A mower deck hangs on links and is held lengthwise by drag rods. At its front edge four identical lugs carry the lower pins: two for links, two for rods.

Datum: pin axis, across the machine; x rearward.

- Deck: flat steel top, 36 mm below the pin.
- Pin: an M10 bolt clamps a 16 mm sleeve against the lug's side. On the link lugs the bolt reaches 9.4 mm past that face, on the rod lugs 13.4 mm. It must go in and out with one spanner, from the sleeve's side.
- Link load: 2.4 kN downward, 10.3 mm beside the lug's middle, plus 250 N sideways with an 18 N·m moment.
- Rod load: 0.5 kN lengthwise.
- A folded sheet rises 19 mm ahead of the pin; a doubling plate begins 60 mm behind it.
- Volume: 1,200 a year, in wet clippings.

One spanner means no loose nut, so the lug itself must hold the thread. That calls for thickness: 10 mm S235 gives the link bolt 9.4 mm of M10 thread. The plate is laser cut, tapped and welded to the deck.

The link pushes beside the lug and bends it about its thin direction. At the hole the moment is 2,400 × 10.3 mm plus 18 N·m, about 43 N·m. The plate is 39 mm wide there, less the 10 mm hole, so the section modulus is 488 mm³ and the stress about 87 MPa.

The front edge is upright, 16 mm ahead of the pin, because the folded sheet leaves only 19. The rear edge slopes out to a foot 58 mm long, which lengthens the weld where the moment is greatest and stops 18 mm short of the doubling plate. The upper corners are rounded 12 mm.

One shape serves links and rods, as both pins stand at the same height.

CAD program (OpenSCAD, mm):

```openscad
// Front hanger.

$fn = 96;

LUG_T = 10;
DECK_TOP = 295;
HANGER_PIN_Z = 331;

LUG_FOOT = DECK_TOP - HANGER_PIN_Z;
LUG_R = 12;
PIN_D = 10;
eps = 0.01;

corners = [[-16, LUG_FOOT], [42, LUG_FOOT], [14, 18], [-16, 18]];

// The lug's face: rounded at the top, sharp at the foot.
module outline() {
    hull() {
        offset(r = LUG_R) offset(delta = -LUG_R) polygon(corners);
        polygon([corners[0], corners[1], [0, 0]]);
    }
}

module lug() {
    rotate([90, 0, 0])
        difference() {
            linear_extrude(height = LUG_T, center = true) outline();
            cylinder(d = PIN_D, h = LUG_T + 2 * eps, center = true);
        }
}

lug();
```
